We need the cross member ahead of the rear wheels of a four-seat rail inspection vehicle; 20 a year. Measure x from the vehicle's centre line.

Its ends meet 15 mm thick aluminium plates, 60 high, whose inner faces are at x = ±610. Aluminium tubes 40 wide and 60 high butt against its front face at ±150 and ±455, and against its rear face at ±150 and ±550. A 3 mm floor lies flat over all of them, with a 19 mm hole round each tank screw. At x = ±315 an M8 hand screw from above holds a water tank, and it is undone often.

Downward loads on each side are 450 N at 550, 450 N at 455, 150 N at 315 and 110 N at 150. The wheels carry them at x = ±753. Double everything for rail joints. The crew carries the chassis by hand, so weight counts. Outdoor use.

The member has to be light, weldable to aluminium, and flush with tubes 60 high. I use 60 × 40 × 3 box section in 6061-T6, standing on edge, sawn to 1,220 mm to fit between the end plates. At 20 a year a saw and a drilling jig are enough.

About the wheels' lines the loads add up to 358 N m at the middle, or 41 MPa in the plain section.

The tank screws need a lasting thread, which a 3 mm wall can't give. Each gets an 11 mm hole in the top wall, at x = ±315, for a steel M8 rivet nut. There the moment is 339 N m, and the weakened section sees about 46 MPa. Doubled for rail joints that is 92 MPa, under the roughly 110 MPa at which this alloy yields beside a weld. Nothing is fixed in the lower wall, but it can't be left whole: rain and spilt water get in through the rivet nuts, and the welded end plates would keep it there. So the lower wall has a 6 mm drain hole on its middle line at x = ±550, where the moment is 235 N m and the drilled section sees about 59 MPa, doubled for rail joints.

The model, in CadQuery:

```python
"""Rear inner tube."""

import cadquery as cq

SIDES = (1, -1)
RIVET_NUT = {8: (11, 16, 18, 8)}  # hole, head, length, thread
VENT_HOLE = 6
DECK_X = 625
TUBE_W, TUBE_H, TUBE_WALL, TUBE_R = 40, 60, 3, 4
PAD_T = 15
TIE_X = 550
TANK_X = 315


def box_tube(length, w, h):
    """Along X, about its middle."""
    outer = cq.Workplane("XY").box(length, w, h).edges("|X").fillet(TUBE_R)
    inner = (
        cq.Workplane("XY")
        .box(length, w - 2 * TUBE_WALL, h - 2 * TUBE_WALL)
        .edges("|X")
        .fillet(TUBE_R - TUBE_WALL)
    )
    return outer.cut(inner)


tube = box_tube(2 * (DECK_X - PAD_T), TUBE_W, TUBE_H)

rivet_nut_holes = (
    cq.Workplane("XY", origin=(0, 0, TUBE_H / 2))
    .pushPoints([(s * TANK_X, 0) for s in SIDES])
    .circle(RIVET_NUT[8][0] / 2)
    .extrude(-TUBE_WALL)
)

# drains for water from the rivet nuts
drains = (
    cq.Workplane("XY", origin=(0, 0, -TUBE_H / 2))
    .pushPoints([(s * TIE_X, 0) for s in SIDES])
    .circle(VENT_HOLE / 2)
    .extrude(TUBE_WALL)
)

result = tube.cut(rivet_nut_holes).cut(drains)
```
